This is the rear half of a camera drum that tilts in a robot's head from -5° to +40°, 100,000 a year. From the middle of the tilt axis (x left, y rearward, z up, mm), it meets the front half in the plane y 0, on an outline 42 wide, 37 up and 32 down, with the chin narrowed to 24. It shares a 12 mm trunnion with an 8 mm bore, out to x 29.8, with the front half, so that plugged leads can be laid in. A 24 x 19 mm geared stepper sits inside with its shaft on the axis toward -x, its ear plane at x -18.3 and ear holes at y 7, z ±15.5; it gives 34 mN·m. The camera board's rear face is at y -16.3, to be clamped at x 14, z -12.5 and x -14, z 21.7. Upright stop ribs wait beyond x -22.6, with their faces at y 11.4 and -7.5, the saddles stand at x ±25.7 under caps that reach in to x ±24.6, and a 0.7 W processor needs air.

Parting the drum on its axis gives this half one side of the trunnion and of the bore, so the leads are laid in before it closes. It is a black ABS shell, 1.8 mm thick and 25.5 mm deep, which narrows rearward and so leaves the mould freely.

The stepper's upper ear is screwed to a 5.2 mm boss. The lower ear slides behind a rib, which saves a second screw and a second driver hole. The upper screw is driven through a hole in the opposite wall. One slide forms that hole, and another forms the ear bosses.

Both bosses run out to x -24, and the lower one doubles as the tilt stop. It meets the ribs' upright faces 14.6 and 16.3 mm below the axis, so the motor presses it with at most 34 / 14.6 = 2.3 N.

Two hollow posts, 6.4 mm across, clamp the camera board. Five 2 mm slots low down and five above let warm air rise through.

The model, in CadQuery:

```python
"""Drum back. The middle of the tilt axis, the brief's datum, lies at PIVOT: x 0, y -19, z 63."""

import math
import cadquery as cq

WALL, THIN = 1.8, 1.5  # shells, and inner walls
DRAFT = 0.6
GAP = 0.2  # between mouldings that only lie side by side
CLEAR = 2.3
SINK = 4.4
TOWER = SINK + 2.8  # a hollow post that a screw sinks into
X = cq.Vector(1, 0, 0)
Y = cq.Vector(0, 1, 0)
SIDES = (1, -1)
TILT_Y, TILT_Z = -19, 63
PIVOT = cq.Vector(0, TILT_Y, TILT_Z)
SLIP = 0.1
TAB_T = 1.2
FACE_R, FACE_WALL, DRUM_W, CHIN_Z = 37, 2, 42, 31
CHIN_W, CHEEK_Z, DRUM_EDGE = 24, 42, 3  # the chin's corners are cut off up to the cheeks, to pass the robot's base below
DRUM_SEAM_Y, DRUM_TOP = TILT_Y, TILT_Z + FACE_R  # the halves part on the tilt axis, and close round the leads
DRUM_CAMBER = FACE_R - math.sqrt(FACE_R**2 - (DRUM_W / 2) ** 2)
DRUM_ROWS = [(DRUM_SEAM_Y, CHIN_Z, CHIN_W, CHEEK_Z, DRUM_TOP, DRUM_CAMBER), (-7, 38, 30, 43, 89, 4), (6.5, 52, 30, 57, 74, 2)]  # y, bottom, its width, cheek, top and its camber
VENT_W, VENT_PITCH, VENT_COUNT, VENT_ROWS = 2, 4, 5, [(2, 77, 95), (-2, 39, 50)]  # slots in the drum's back: x of the middle one, bottom, top
TRUNNION_D, TRUNNION_BORE, TRUNNION_END, THRUST_X = 12, 8, 29.8, 24.3
STEPPER_X = -18.3
EAR_PILOT = 2.1
EAR_BOSS = 5.2
EAR_END = 24
DRUM_RIBS = [(1, 88), (-1, 88), (1, 45)]  # side, z
BOARD_T = 1.2
CAMERA_Y = -36.5
CASE_SCREWS = [(14, 50.5), (-14, 84.7)]
CAN_OFFSET = 7
EAR_PITCH = 31
EAR_W = 6
EAR_T = 0.8
CAN_BOSS = 9
SCREWED_EAR, HOOKED_EAR = STEPPER_EARS = [(TILT_Y + CAN_OFFSET, TILT_Z + s * EAR_PITCH / 2) for s in SIDES]  # y, z


def tan(angle):
    return math.tan(math.radians(angle))


def cone(at, way, d, length, draft=DRAFT):
    """A round boss or hole, d across at its start, that narrows along its way (or widens, with a negative draft)."""
    at = cq.Vector(at)
    if draft:
        return cq.Solid.makeCone(d / 2, d / 2 - length * tan(draft), length, at, way)
    return cq.Solid.makeCylinder(d / 2, length, at, way)


def pad(at, way, across, w, h, length, draft=DRAFT):
    """A drafted block or pocket, w (along across) by h at its start."""
    less = 2 * length * tan(draft)
    return (
        cq.Workplane(cq.Plane(at, across, way))
        .rect(w, h)
        .workplane(offset=length)
        .rect(w - less, h - less)
        .loft(ruled=True)
    )


def slab(x0, x1, y0, y1, z0, z1):
    return cq.Solid.makeBox(x1 - x0, y1 - y0, z1 - z0, cq.Vector(x0, y0, z0))


def chin_line(low, width, cheek, top, inset, less=0):
    """The drum's section below its crown, as x, z: from the top of one side, round the chin, to the other."""
    half = [(DRUM_W / 2 - less - inset, top), (DRUM_W / 2 - less - inset, cheek + inset * 0.35), (width / 2 - less - inset * 0.45, low)]
    return [(-x, z) for x, z in half] + half[::-1]


def on_axis(side, profile):
    """A body of revolution about the tilt axis, through (r, x) points."""
    points = [(side * x, r) for r, x in profile]
    return cq.Workplane("XY", origin=PIVOT).polyline(points).close().revolve(360, (0, 0), (1, 0))


def trunnions(way):
    """The hollow trunnion and both thrust collars, 0.3 from each cap: the half that lies toward way from the seam."""
    r, wall = TRUNNION_D / 2, DRUM_W / 2 - WALL / 2
    tube = [(0, wall), (r + 1.3, wall), (r + 1.3, THRUST_X - 0.05), (r, THRUST_X), (r, TRUNNION_END - 0.5), (r - 0.4, TRUNNION_END - 0.1), (0, TRUNNION_END + 0.1)]
    collar = [(0, wall), (r, wall), (r, THRUST_X - 0.05), (0, THRUST_X + 0.15)]
    half = cone(PIVOT, way, 4 * TRUNNION_END, TRUNNION_D, 0)
    return [on_axis(side, profile).intersect(half) for side, profile in ((1, tube), (-1, collar))]


def axis_bores():
    """The way of the leads, with a flared mouth, and the seat of the stepper's boss."""
    r, start = TRUNNION_BORE / 2, DRUM_W / 2 - FACE_WALL - 0.5
    leads = [(0, start), (r, start), (r, TRUNNION_END - 0.5), (r + 1, TRUNNION_END + 0.5), (0, TRUNNION_END + 0.5)]
    return [on_axis(1, leads), cone(PIVOT - X * start, -X, CAN_BOSS + GAP, THRUST_X - start + 0.5, 0)]


def drum_body(inset=0):
    """The back of the drum as a solid."""
    sections = []
    for k, (y, low, width, cheek, high, camber) in enumerate(DRUM_ROWS):
        low, high = low + inset * (1.15, 1.3, 0.4)[k], high - inset * (1.35, 1.45, 0.4)[k]
        line = chin_line(low, width, cheek + inset * 0.4 * (k == 1), high - camber, inset, (y - DRUM_SEAM_Y) * tan(DRAFT))
        section = (
            cq.Workplane("XZ", origin=(0, y - inset * (k == 2), 0))
            .polyline(line)
            .threePointArc((0, high), line[0])
            .close()
            .val()
        )
        corners = sorted(section.Vertices(), key=lambda v: v.Z)[:4]
        sections.append(section.fillet2D(DRUM_EDGE - inset, corners))
    return cq.Workplane(obj=cq.Solid.makeLoft(sections, True))


def case_bore(x, z):
    return cone((x, CAMERA_Y + BOARD_T + THIN, z), Y, SINK - 0.2, 60, -DRAFT)


def driver_hole():
    """The way for the stepper's screw and its driver."""
    return cone((DRUM_W / 2 + 1, *SCREWED_EAR), -X, EAR_BOSS, WALL + 1.6, 0)


def ear_pilots():
    """The upper one takes the screw; the lower one cores out the boss that meets the tilt stops."""
    return [cone((-EAR_END, y, z), X, EAR_PILOT, EAR_END + STEPPER_X + 0.2, 0) for y, z in STEPPER_EARS]


inside = cq.Workplane("XY")
for x, z in CASE_SCREWS:  # posts that clamp the camera board against the front half
    inside = inside.union(cone((x, CAMERA_Y + BOARD_T, z), Y, TOWER - 0.8, 60, -DRAFT))
for y, z in STEPPER_EARS:  # seats of the stepper's ears
    inside = inside.union(pad((STEPPER_X - 0.73, y, z), Y, X, 1.4, EAR_W - 1, 20, -DRAFT))
    inside = inside.union(pad((STEPPER_X - 0.73, y, z), -Y, X, 1.4, EAR_W - 1, EAR_W / 2))
y, z = HOOKED_EAR  # the lower ear slides in behind a rib
inside = inside.union(pad((STEPPER_X + EAR_T + SLIP + THIN / 2, y - EAR_W / 2 + 1, z - EAR_W + 2), Y, X, THIN, 2 * EAR_W, 20, -DRAFT))
inside = inside.intersect(drum_body(WALL / 2).union(slab(-30, 30, CAMERA_Y, DRUM_SEAM_Y + 1, 40, 90)))
for s, z in DRUM_RIBS:  # their tips locate the front half
    inside = inside.union(pad((s * (DRUM_W / 2 - FACE_WALL - 0.8), DRUM_SEAM_Y + 0.5, z), -Y, X, 1.3, TAB_T, 2.5, 3))
    rib = pad((s * (DRUM_W / 2 - FACE_WALL - 0.2), DRUM_SEAM_Y, z), Y, X, 2.5, TAB_T, 40, -DRAFT)
    inside = inside.union(rib.intersect(drum_body(WALL / 2)))

back = drum_body().cut(drum_body(WALL))
for x, low, high in VENT_ROWS:  # vents: air enters below, and leaves above the processor
    back = back.cut(
        cq.Workplane("XZ", origin=(x, DRUM_SEAM_Y, (low + high) / 2))
        .rarray(VENT_PITCH, 1, VENT_COUNT, 1)
        .slot2D(high - low, VENT_W, 90)
        .extrude(-30)
    )
for body in [inside, *trunnions(Y)]:
    back = back.union(body)
for y, z in STEPPER_EARS:
    back = back.union(cone((-EAR_END, y, z), X, EAR_BOSS, EAR_END - DRUM_W / 2 + WALL / 2, -DRAFT))
for bore in [*axis_bores(), *ear_pilots(), driver_hole()]:
    back = back.cut(bore)
for x, z in CASE_SCREWS:
    back = back.cut(case_bore(x, z)).cut(cone((x, CAMERA_Y, z), Y, CLEAR, 4, 0))

result = back
```
